- Job: hang one wheel's drive unit from the chassis rail of a mobile robot. Two a year, one per side.
- Datum: the wheel axle; x forward, y up.
- Rail: 40 mm box on the outboard side, y 96 to 136, with M8 bolt sleeves at x ±100 and ±130, y 116. Its 8 mm dowel features are a round hole at x 0 and a slot at x 80.
- Bearing housing from outboard and gearbox from inboard: both have 64 mm pilots, 16 and 3 long, and share four M8 screws on a 90 circle. They must be in line.
- A 10 mm stop pin for a measuring wheel at (72, −5).
- An M10 cross stay at (−70, −68), fitted from below.
- A belly cover under it, on two M5 screws at x ±45.
- Load: 2,085 N upward, 91 mm outboard of the rail's inner face; 76 N m of wheel torque.
- Another block begins at x −155; the floor is at y −140.

Housing and gearbox must share an axis, so both pilots enter one 64 mm bore. The 20 mm thickness holds the 16 mm and 3 mm pilots with 1 mm between them.

The blank is laser-cut from S235 plate. Bore, pin hole and dowel holes are then milled in one set-up, which fixes the axle to the rail. The top is 290 wide to take the outer bolts and stops 10 mm short of the next block. Below the rail it narrows to 180.

The wheel load acts 101 from the plate's middle and bends it with 2,085 × 101 = 211 N m. Across the bore and the pin hole about 106 mm of width is left, which gives some 30 MPa even if the stay takes nothing.

The stay's hole is a slot open at the bottom edge, so the rod goes in from below with its nuts on. The cover's M5 threads are tapped into the same edge. The outline and holes serve either side.

The model, in build123d:

```python
"""Drive bracket. About the axle, y up. Housing and gearbox are piloted in the one bore."""

import math
from build123d import *

UP = (0, 0, 1)
RIGHT = (0, -1, 0)
PITCH = {2.5: 0.45, 3: 0.5, 4: 0.7, 5: 0.8, 6: 1, 8: 1.25, 10: 1.5, 12: 1.75}
CORE = {3: 2.5, 4: 3.3, 5: 4.2, 6: 5, 8: 6.8, 10: 8.5, 12: 10.2}
CLEAR = {2.5: 2.9, 3: 3.4, 4: 4.5, 5: 5.5, 6: 6.6, 8: 9, 10: 11, 12: 13.5}
BOND_PLAY = 0.03  # round a dowel that is set in retaining compound, or slides into its hole
DOWEL_D = 8
DOWEL_HOLE = DOWEL_D + BOND_PLAY
MILLED_EDGE = 0.3


def grid(xs, ys, *z):
    return [(x, y, *z) for x in xs for y in ys]


def pair(half):
    return (-half, half)


def ring(d, count, start=0, *z):
    return [(d / 2 * math.cos(a), d / 2 * math.sin(a), *z) for a in (math.radians(start + 360 * k / count) for k in range(count))]


DECK_T = 10
DECK_Z = 286
TUBE = 40
CHASSIS_TOP = DECK_Z - DECK_T
CHASSIS_Z = CHASSIS_TOP - TUBE / 2
CHASSIS_LOW = CHASSIS_TOP - TUBE
WHEEL_D = 280
AXLE_Z = WHEEL_D / 2
BRACKET_T, BRACKET_HALF, BRACKET_TOP_HALF, BRACKET_DROP, BRACKET_WAIST = 20, 90, 145, 82, 65
BRACKET_BOLT_X, BRACKET_DOWEL_X = (-130, -100, 100, 130), (0, 80)
STAY_X = -70
STAY_Z = 72
HOUSING_D = 64
HOUSING_PCD = 90
BELLY_SCREW_X = pair(45)
ODO_D = 270
ODO_Z = ODO_D / 2
STOP_PIN_X = 72
STOP_PIN_D = 10
STANDING = (Align.CENTER, Align.CENTER, Align.MIN)
HANGING = (Align.CENTER, Align.CENTER, Align.MAX)
CUT = Mode.SUBTRACT


def facing(at, way):
    """A place whose z axis points along way."""
    return Location(Plane(origin=at, z_dir=way))


def disc(d, z0, z1, at=((0, 0),), mode=Mode.ADD):
    with Locations(*[(x, y, z0) for x, y in at]):
        Cylinder(d / 2, z1 - z0, align=STANDING, mode=mode)


def drill(d, depth, points, way=UP):
    """Holes that enter the face which looks along way."""
    with Locations(*[facing(p, way) for p in points]):
        Cylinder(d / 2, depth, align=HANGING, mode=CUT)


def drill_blind(d, depth, points, way=UP):
    drill(d, depth, points, way)
    with Locations(*[facing(p, way) * Pos(0, 0, -depth) for p in points]):
        Cone(0, d / 2, 0.3 * d, align=HANGING, mode=CUT)


def tap_blind(size, depth, points, way=UP):
    """A thread, with its core hole three pitches deeper."""
    drill_blind(CORE[size], depth + 3 * PITCH[size], points, way)
    drill(size, depth, points, way)


def lead_in(d, points, way=UP):
    """The chamfer at the mouth of a milled bore."""
    with Locations(*[facing(p, way) for p in points]):
        Cone(d / 2 - MILLED_EDGE, d / 2 + MILLED_EDGE, 2 * MILLED_EDGE, align=HANGING, mode=CUT)


def rounded(points, r):
    with BuildSketch(mode=Mode.PRIVATE) as outline:
        Polygon(*points, align=None)
        fillet(outline.vertices(), r)
    return outline.sketch


top, shoulder = CHASSIS_TOP - 1 - AXLE_Z, CHASSIS_LOW - AXLE_Z
half = [(BRACKET_HALF, -BRACKET_DROP), (BRACKET_HALF, BRACKET_WAIST), (BRACKET_TOP_HALF, shoulder), (BRACKET_TOP_HALF, top)]
with BuildPart() as part:
    extrude(rounded(half + [(-x, y) for x, y in half[::-1]], 10), BRACKET_T)
    disc(HOUSING_D, 0, BRACKET_T, mode=CUT)
    lead_in(HOUSING_D, [(0, 0, BRACKET_T)])
    disc(CLEAR[8], 0, BRACKET_T, ring(HOUSING_PCD, 4, 45) + grid(BRACKET_BOLT_X, (CHASSIS_Z - AXLE_Z,)), CUT)
    disc(STOP_PIN_D + BOND_PLAY, 0, BRACKET_T, [(STOP_PIN_X, ODO_Z - AXLE_Z)], CUT)
    disc(DOWEL_HOLE, 0, BRACKET_T, grid(BRACKET_DOWEL_X, (CHASSIS_Z - AXLE_Z,)), CUT)
    with BuildSketch():  # the stay goes in from below
        with Locations((STAY_X, -BRACKET_DROP)):
            SlotCenterToCenter(2 * (BRACKET_DROP + STAY_Z - AXLE_Z), CLEAR[10], rotation=90)
    extrude(amount=BRACKET_T, mode=CUT)
    tap_blind(5, 10, grid(BELLY_SCREW_X, (-BRACKET_DROP,), BRACKET_T / 2), RIGHT)

result = part.part
```
